The hand of a robot hinges on this body, which also houses the tool spindle. Origin: the bend axis y crosses the spindle axis x.

Along y: a bearing cone, 15 mm bore, at 58 to 69. A gear wheel, 30 mm bore, back at 57.4, on a shim against a face at 50, with ten M5 screws on a 52 mm circle. Two seals for a 95 mm shaft, lips at ±23.3. A bearing pair, 52 mm outside, at −28 to −42, holds a cross shaft.

Along x: a bearing and a seal, 42 mm outside, at 26 to 42; a bearing, 35 mm outside, at −29.5 to −40.5, and its cap behind. A 49.4 mm bevel gear sits inside, reaching x = −28.5; it enters along y.

Room: it slides in through a 100 mm bore; pinions at y = ±40, up to 27.3 mm across, come within 34 mm of the bend axis.

Loads: 110 N m of torque about y from the gear wheel, 3 kN on the 15 mm journal. Oil inside. 400 a year.

The seals ask for a round drum of 95 mm, and everything else is arranged in or on it. The drum is 52 mm wide, so both lips have a full track, and the pinions still pass beside it with at least 0.3 mm to spare. The spindle's 42 mm opening ends at about 21 mm from the middle, 2 mm short of the lips.

On both sides the body narrows to 64 mm, which passes the pinions with 2 mm to spare. The near side is bored to 52 mm for the bearing pair and leaves a 6 mm wall. Behind it a 50 mm bore lets the bevel gear in, and a 51 mm chamber, cut through the spindle's bore, gives it room to slide back into place.

The far side stays solid. It carries the M5 threads, a spigot for the wheel and the 15 mm journal. With 3 kN acting 5.5 mm from its root, the journal is bent at 50 MPa.

42CrMo4 is strong enough for that journal and lets the seals' land be hardened locally. The piece is turned about the bend axis and bored across on the mill; land and bearing seats are ground.

The model, in FreeCAD:

```python
"""Tilt body, standing on its near end: the model's z is the brief's y + 42, and its y is the brief's −z."""

import math
import FreeCAD as App
import Part
from FreeCAD import Vector

X, Y, Z = Vector(1, 0, 0), Vector(0, 1, 0), Vector(0, 0, 1)
PITCH = {5: 0.8}  # ISO 261, coarse
DRILL_POINT = 140
LEAD_IN = 0.5
PLAY = 0.04
SHIM_T = 1  # each shim is ground to its measured stack, from 0.5 to 1.5 and within 0.01
MARK_D, MARK_DEPTH = 3, 1.5  # a pair of witness marks meets at the zero of each axis


def spaced(count, first=0.0):
    return [first + 360 * k / count for k in range(count)]


def polar(radius, angle):
    return radius * math.cos(math.radians(angle)), radius * math.sin(math.radians(angle))


def tap_drill(d):
    return round(d - PITCH[d] + 0.01, 1)


def corners(loop):
    """The half section, with a lead-in chamfer on each square outer corner."""
    out = []
    for before, here, after in zip(loop[-1:] + loop, loop, loop[1:] + loop[:1]):
        a, b = here - before, after - here
        size = min(LEAD_IN, 0.4 * a.Length, 0.4 * b.Length)
        a.normalize()
        b.normalize()
        square = a.cross(b).y < -0.999 and here.x > 0 and size > 0.1
        out += [here - a * size, here + b * size] if square else [here]
    return out


def spun(points, centre=Vector(0, 0, 0), axis=Z):
    """A solid of revolution through points of its half section."""
    return Part.Face(Part.makePolygon(points + points[:1])).revolve(centre, axis, 360)


def drill_tip(d):
    return d / 2 / math.tan(math.radians(DRILL_POINT / 2))


B30202_BORE = 15
B7202_OUTSIDE = 35
B71808_OUTSIDE, B71808_WIDTH = 52, 7
B71905_OUTSIDE = 42
CONE_WIDTH = 11
TILT_SEAL_BORE = 95
MITRE_BACK = 28.5
MITRE_ROOM = 50
CROWN_SEAT = 51
CROWN_BACK = 57.4
CROWN_BORE = 30
TRUNNION_D = 64
COVER_BEARING_Y = 58
BODY_BEARING_Y = 28
BODY_HALF = 26
# a preloaded pair, back to back: tilt body and cross shaft are one stiff axle
BODY_END, JOURNAL_END = BODY_BEARING_Y + 2 * B71808_WIDTH, COVER_BEARING_Y + CONE_WIDTH
CROWN_FACE = CROWN_SEAT - SHIM_T  # shims set the backlash of the three bevel pairs
TAIL_SHOULDER = -MITRE_BACK - SHIM_T  # this shim preloads the spindle's bearings, which stand back to back
NOSE_BEARING_X = 26
MITRE_FLOOR = -27.5
BODY_R = TILT_SEAL_BORE / 2

# The turned blank: steps are (diameter, from, to), measured along the tilt axis
outside = [
    (TRUNNION_D, -BODY_END, -BODY_HALF),
    (TILT_SEAL_BORE, -BODY_HALF, BODY_HALF),
    (TRUNNION_D, BODY_HALF, CROWN_FACE),
    (CROWN_BORE - PLAY / 2, CROWN_FACE, CROWN_BACK),
    (23.5, CROWN_BACK, COVER_BEARING_Y),
    (B30202_BORE, COVER_BEARING_Y, JOURNAL_END),
]
inside = [
    (B71808_OUTSIDE, -BODY_END, -BODY_BEARING_Y),
    (MITRE_ROOM, -BODY_BEARING_Y, BODY_HALF),
    (0, BODY_HALF, JOURNAL_END),
]
outer, inner = ([Vector(d / 2, 0, y + BODY_END) for d, a, b in steps for y in (a, b)] for steps in (outside, inside))
body = spun(corners(outer + inner[::-1]))

# Nose and tail: the spindle's bearing seats with their lead-ins, and the mitre gears' chamber between them
lead = LEAD_IN * 0.6
beyond = 1  # the mouths' cones run on past the body
nose_r, tail_r = B71905_OUTSIDE / 2, B7202_OUTSIDE / 2
chamber_r, chamber_end = (MITRE_ROOM + 1) / 2, MITRE_FLOOR + 27
spindle_bore = spun([Vector(x, r, BODY_END) for x, r in [
    (-BODY_R - beyond, 0),
    (-BODY_R - beyond, tail_r + lead + beyond),
    (-BODY_R + lead, tail_r),
    (TAIL_SHOULDER, tail_r),
    (TAIL_SHOULDER, 15),
    (MITRE_FLOOR, 15),
    (MITRE_FLOOR, chamber_r),
    (chamber_end, chamber_r),
    (chamber_end, 19),
    (NOSE_BEARING_X, 19),
    (NOSE_BEARING_X, nose_r),
    (BODY_R - lead, nose_r),
    (BODY_R + beyond, nose_r + lead + beyond),
    (BODY_R + beyond, 0),
]], Vector(0, 0, BODY_END), X)

# Crown: ten tapped holes
thread, length, grip = 5, 12, CROWN_BACK - CROWN_FACE
depth = math.ceil(length - grip + 1.5 * PITCH[thread])
drill, deep = tap_drill(thread), depth + 2 * PITCH[thread]
tapped = spun([Vector(r, 0, z) for r, z in [
    (0, 0),
    (thread / 2, 0),
    (thread / 2, -depth),
    (drill / 2, -depth),
    (drill / 2, -deep),
    (0, -deep - drill_tip(drill)),
]])
crown = [tapped.translated(Vector(*polar(26, a), CROWN_FACE + BODY_END)) for a in spaced(10)]

# Jig: the witness mark
mark = spun([
    Vector(0, 0, 0),
    Vector(MARK_D / 2, 0, 0),
    Vector(MARK_D / 2, 0, -MARK_DEPTH - 1),
    Vector(0, 0, -MARK_DEPTH - 1 - drill_tip(MARK_D)),
])
mark.Placement = App.Placement(Vector(0, BODY_R + 1, 14 + BODY_END), App.Rotation(X, -90))

result = body.cut(spindle_bore).cut([*crown, mark])
Part.show(result)
```
